A sheet-handling robot needs a housing that joins its forearm to the hollow reducer of the fourth joint and carries that joint's motor; 200 are made a year. Along the joint axis from the forearm's end face, positive toward the tool, the forearm offers a 168 H7 bore 56 deep, open 90 wide on the motor's side, and nine M8 threads on a 196 circle, every 30° but for three on that side; the reducer seats at +30 (pilot 176, twelve M8 on 196, midway between the others); the motor (pilot 70, four M6 on 90) seats at -54, 61.5 off the axis; its pinion drives a wheel 87 across at -25 to -13, whose shaft bearing, 65 x 7, lies at -41 to -34. The reducer's planet gears, 155 across, reach in to +7, and a 40 mm cable tube turns inside the wheel's shaft and runs out past the motor's face. Seen from the tool and counted anticlockwise, a 6 mm pin stands 6 out of the forearm's end face on the 196 circle, 8° from the point opposite the motor, and the reducer has a slip hole for another on the same circle, 30° from the motor's side. The rim carries a guard, on a flat 112 off the axis with two M6 threads 32 apart, and an M10x1 grease inlet. The housing keeps grease in and bears 940 N m of bending, and for an instant 16 kN m in a runaway, both in the arm's upright plane, square to the motor's offset.

The housing is one piece, so the motor's 61.5 mm offset is held by bores in the same metal. Cast aluminium keeps the far end of the arm light, and a sand mould gives the keyhole shape without a die. It is cast face up with 1.2° of draft and 3 mm of stock, then milled from both ends.

A boss of 167.96 mm pilots in the forearm's bore; its lobe fills the open side and carries the motor. Between gear room and motor stands a 20 mm wall with the shaft bearing, its wave washer and a lip seal. Both screw rings share the 196 circle, so the forearm screws' heads sink 9 mm deep and the reducer's flange lies over them. In the runaway the worst M8 takes about 23 kN, reckoned about the far side of the circle, or 630 MPa on 36.6 mm², so those screws are class 12.9.

CAD program (CadQuery, mm):

```python
"""Gear case. z runs toward the tool from the third joint's axis, so the forearm's end face lies at z = 926; the motor is toward -y."""

import math
import cadquery as cq

STOCK = 3  # on the machined faces of castings
DRAFT_ANGLE = 1.2
DRAFT = math.tan(math.radians(DRAFT_ANGLE))
LEAD_IN = 0.5
SEAL_ANGLE = 20  # of the longer lead-in over which a seal or a cable passes
SEAL_SLOPE = math.tan(math.radians(SEAL_ANGLE))
PLAY = 0.04
PITCH = {6: 1, 8: 1.25}
CLEAR = {8: 9}
COUNTERBORE = {8: 15}
DOWEL_D, DOWEL_LENGTH, DOWEL_OUT, DOWEL_PRESS = 6, 16, 6, 0.02
SLIP = 0.02
PLUG_D, PLUG_PITCH, PLUG_LENGTH = 10, 1, 8


def around(circle, angles):
    return [(circle / 2 * math.cos(math.radians(a)), circle / 2 * math.sin(math.radians(a))) for a in angles]


def polar(radius, angle):
    return around(2 * radius, [angle])[0]


def bolt_circle(circle, count, start=0):
    return around(circle, [start + 360 * k / count for k in range(count)])


def mirrored(points):
    """The same holes, seen from the other side."""
    return [(x, -y) for x, y in points]


BEARING_6810 = (50, 65, 7)
R4_PILOT, R4_BACK, R4_TAIL, R4_LENGTH = 176, 65, 75, 88
R4_SCREW, R4_CIRCLE, R4_CASE_PIN = 8, bolt_circle(196, 12, 15), polar(98, 300)
R4_LEAD_IN = 2  # its mouth is wider than the case's O-ring
MOTOR_PILOT, MOTOR_CIRCLE, MOTOR_SCREW = 70, 90, 6
SPIGOT = 3
J4_CENTRES = 1.5 * (26 + 56) / 2
J4_WAVE_FITTED = 1.5
SEAL_45 = (45, 55, 7)
SEAL_TUBE = (40, 52, 7)
J4_TUBE_OUTER = 40
FORE_END = 926
BULGE_HALF = 58
BULGE_TOP = -120
BULGE_WALL = 13
BULGE_ROOM = BULGE_HALF - BULGE_WALL
FORE_BORE, FORE_END_SCREWS, FORE_END_PIN = 168, around(196, (0, 30, 60, 90, 120, 150, 180, 210, 330)), polar(98, 98)
J4_MOTOR_FACE, J4_WALL_FACE, RING_BACK, GEAR_CASE_D = 872, 892, 956, 228
GUARD_SEAT = 112
GUARD_SCREWS = [(0, -16), (0, 16)]
RIM_MIDDLE = (FORE_END + RING_BACK) / 2
WALL = RING_BACK - J4_WALL_FACE


def turned(profile):
    """The solid of a profile of (radius, z) points."""
    return cq.Workplane("XZ").polyline(profile).close().revolve(360, (0, 0, 0), (0, 1, 0))


def placed(at, solid, points=((0, 0),)):
    """Copies of a solid at points of a workplane."""
    shape = solid.val()
    return at.pushPoints(list(points)).eachpoint(lambda loc: shape.moved(loc), True)


def seat(at, bores, sealed=(0, 0)):
    """Bores (diameter, depth) below a face, each with a lead-in. sealed is the bore that an O-ring enters, and the length of its lead-in."""
    profile, z = [(0, 0)], 0
    for d, depth in bores:
        wide, long = (SEAL_SLOPE * sealed[1], sealed[1]) if d == sealed[0] else (LEAD_IN, LEAD_IN)
        profile += [(d / 2 + wide, z), (d / 2, z - long), (d / 2, -depth)]
        z = -depth
    return placed(at, turned([*profile, (0, z)]))


def holes(at, points, d, depth, thread=0, pitch=0, sink=(), rise=0):
    """Holes from z = 0 down: plain, reamed, tapped to a depth, or with a flat sink (diameter, depth)."""
    r = round(d - pitch + 0.001, 1) / 2
    profile = [(0, rise)]
    if sink:
        profile += [(sink[0] / 2, rise), (sink[0] / 2, -sink[1])]
        profile.append((d / 2, -sink[1]))
    else:
        profile.append((d / 2, rise))
    if thread:
        profile += [(d / 2, -thread), (r, -thread)]
    profile += [(r, -depth), (0, -depth - 0.6 * r)]
    return placed(at, turned(profile), points)


def tapped(at, points, d, thread):
    return holes(at, points, d, thread + 3 * PITCH[d], thread, PITCH[d])


def keyhole(z, d, half, low, corner, inset=0):
    """A round with a lobe toward -y."""
    radius, side, bottom = d / 2 - inset, half - inset, low + inset
    # the fillets between round and lobe
    fx = half + 12
    fy = -math.sqrt((d / 2 + 12) ** 2 - fx**2)
    tx, ty = (v * radius / (d / 2 + 12) for v in (fx, fy))
    return (
        cq.Workplane("XY", origin=(0, 0, z))
        .moveTo(corner - half, bottom)
        .lineTo(half - corner, bottom)
        .tangentArcPoint((side, low + corner), relative=False)
        .lineTo(side, fy)
        .tangentArcPoint((tx, ty), relative=False)
        .threePointArc((0, radius), (-tx, ty))
        .tangentArcPoint((-side, fy), relative=False)
        .lineTo(-side, low + corner)
        .tangentArcPoint((corner - half, bottom), relative=False)
        .close()
    )


def upward(y, z):
    return cq.Workplane("XY", origin=(0, y, z))


def downward(y, z):
    return cq.Workplane(cq.Plane((0, y, z), (1, 0, 0), (0, 0, -1)))


def radial(angle, radius, z):
    """A workplane on a cylinder about z, looking outward, with x along the cylinder."""
    x, y = polar(radius, angle)
    return cq.Workplane(cq.Plane((x, y, z), (0, 0, 1), (*polar(1, angle), 0)))


# the flange narrows away from its parting, which lies in the stock on its back
flange = cq.Workplane(
    obj=cq.Solid.makeLoft(
        [
            keyhole(z, GEAR_CASE_D, BULGE_HALF, BULGE_TOP, 6, (RING_BACK + STOCK - z) * DRAFT).val()
            for z in (FORE_END, RING_BACK)
        ],
        True,
    )
)

# the boss is milled round to pilot in the forearm, with two flats to grip it by
boss = (
    keyhole(J4_MOTOR_FACE, FORE_BORE - PLAY, BULGE_ROOM - 2, -108, 9)
    .extrude(FORE_END - J4_MOTOR_FACE)
    .intersect(cq.Workplane("XY").box(144, 2 * FORE_BORE, 2 * RING_BACK))
)

case = flange.union(boss)

# J4 case seat
case = case.cut(
    seat(
        upward(0, RING_BACK),
        (
            (R4_PILOT, R4_TAIL - R4_BACK + 1),
            (162, R4_LENGTH - R4_BACK + 2),
            (104, WALL),
            (BEARING_6810[1], WALL + BEARING_6810[2] + J4_WAVE_FITTED),
            (SEAL_TUBE[1], WALL + BEARING_6810[2] + SEAL_TUBE[2] + 1),
            (J4_TUBE_OUTER + 3, WALL + 24),
        ),
        sealed=(R4_PILOT, R4_LEAD_IN),
    )
)

# pinion pocket
case = case.cut(upward(-J4_CENTRES, RING_BACK).circle(50 / 2).extrude(-WALL))
case = case.cut(upward(-J4_CENTRES, RING_BACK).circle((SEAL_45[0] + 2) / 2).extrude(-WALL - 24))

# motor pilot and seal
case = case.cut(upward(-J4_CENTRES, J4_MOTOR_FACE - 1).circle(MOTOR_PILOT / 2).extrude(SPIGOT + 2))
case = case.cut(seat(downward(-J4_CENTRES, J4_MOTOR_FACE + SPIGOT + 1), ((SEAL_45[1], SEAL_45[2]),)))

# motor screws
case = case.cut(tapped(downward(-J4_CENTRES, J4_MOTOR_FACE), bolt_circle(MOTOR_CIRCLE, 4, 45), MOTOR_SCREW, 13))

# J4 case screws and dowel
case = case.cut(tapped(upward(0, RING_BACK), R4_CIRCLE, R4_SCREW, 19))
case = case.cut(holes(upward(0, RING_BACK), [R4_CASE_PIN], DOWEL_D - DOWEL_PRESS, DOWEL_LENGTH - DOWEL_OUT + 1))

# forearm dowel and screws
case = case.cut(holes(downward(0, FORE_END), mirrored([FORE_END_PIN]), DOWEL_D + SLIP, DOWEL_OUT + 1))
case = case.cut(
    holes(upward(0, RING_BACK), FORE_END_SCREWS, CLEAR[8], RING_BACK - FORE_END + 5, sink=(COUNTERBORE[8], 9))
)

# guard seat and screws
case = case.cut(radial(0, GUARD_SEAT, RIM_MIDDLE).rect(36, 60).extrude(2 * STOCK))
case = case.cut(tapped(radial(0, GUARD_SEAT, RIM_MIDDLE), GUARD_SCREWS, 6, 12))

# The reducer's grease inlet, level with its planet gears.
case = case.cut(
    holes(
        radial(202.5, GEAR_CASE_D / 2, RIM_MIDDLE),
        [(0, 0)],
        PLUG_D,
        36,
        PLUG_LENGTH + 2 * PLUG_PITCH,
        PLUG_PITCH,
        rise=2,
    )
)

result = case
```
